A multirotor's arm is clamped onto a spigot from below. If that clamp works loose in flight, a second screw from above must keep the arm from sliding off. This is the second screw.

- The arm's walls have a 6.5 mm hole.
- The spigot's flat top lies 3.95 mm below the arm's outer face. It has an M4 thread, 5.2 mm deep, with cables behind it; up to 1 mm of screw may stand out there.
- Fully tightened, the screw must neither press on the arm nor shift it, because the lower clamp alone sets the arm's place.
- Load: about 30 N along the arm, from an arm under 1 kg at three times gravity.
- It is fitted by gloved fingers at 0.4 N m, outdoors.

Make 400 a year, as light as is practical.

Tightening must load the spigot and not the arm, so the screw needs a shoulder that seats on the spigot's top. The shoulder is 4.45 mm long. That is 0.5 mm more than the depth from the arm's face, so the head stays 0.5 mm clear.

The shoulder's diameter is 6 mm in a 6.5 mm hole. The 0.25 mm of play all round leaves the lower clamp free to place the arm, yet the shoulder catches it as soon as it slides.

Thirty newtons is little for any metal here, so 7075 aluminium saves weight. The piece is turned and threaded, and its wing is milled. The wing is 16 mm across and 7 mm thick for gloved fingers.

From the head to the tip is 10 mm, so the end stands 0.35 mm past the spigot's thread, clear of the cables. A 1.3 mm relief under the shoulder lets it seat flat.

The part in FreeCAD (millimetres):

```python
"""Safety screw. z = 0 is the head's underside, 0.5 mm above the arm's outer face; the thread points to -z."""

import FreeCAD as App
import Part
from FreeCAD import Vector

SLIP = 0.15  # a side, between a tube and what slides on or in it
BOOM_H = 38
BOOM_WALL = 1.5
SLEEVE_WALL = 2
SPIGOT_RELIEF = 0.3
THUMB_SHANK = 10
THUMB_COLLAR = (9, 2.5)
THUMB_WING = (16, 7, 9)
THUMB_RELIEF, THUMB_STEP = (3, 1.3), 0.2  # the thread's relief, and how far the wing's flats run into the collar
SAFETY_D = 6
WAVE_WASHER = (4.3, 9, 0.5)  # DIN 137, on the lower clamp's screw; this screw has none, and only takes its thickness as the head's gap
SLEEVE_GROW = SLIP + SLEEVE_WALL
SLEEVE_TOP, SPIGOT_TOP = BOOM_H / 2 + SLEEVE_GROW, BOOM_H / 2 - BOOM_WALL - SPIGOT_RELIEF
SAFETY_L = SLEEVE_TOP + WAVE_WASHER[2] - SPIGOT_TOP


def turned(points):
    """The half section (radius, height) of a turned piece."""
    corners = [Vector(0, r, z) for r, z in points]
    return Part.Face(Part.makePolygon(corners + corners[:1]))


THUMB_SHOULDER = [(THUMB_COLLAR[0] / 2, 0)]
SAFETY_SHOULDER = [(SAFETY_D / 2, -SAFETY_L), (SAFETY_D / 2, 0), *THUMB_SHOULDER]
shoulder = SAFETY_SHOULDER

(collar, rise), (span, thick, high), (neck, relief), seat = THUMB_COLLAR, THUMB_WING, THUMB_RELIEF, shoulder[0][1]
screw = turned([(0, -THUMB_SHANK), (1.5, -THUMB_SHANK), (2, 0.5 - THUMB_SHANK), (2, seat - relief), (neck / 2, seat - relief), (neck / 2, seat), *shoulder, (collar / 2, rise),
                (span / 2, rise), (span / 2, rise + high - 1), (span / 2 - 1, rise + high), (0, rise + high)]).revolve(Vector(0, 0, 0), Vector(0, 0, 1), 360)
for y in (thick / 2, -thick / 2 - span):
    screw = screw.cut(Part.makeBox(2 * span, span, span, Vector(-span, y, rise - THUMB_STEP)))

result = screw.removeSplitter()
Part.show(result)
```
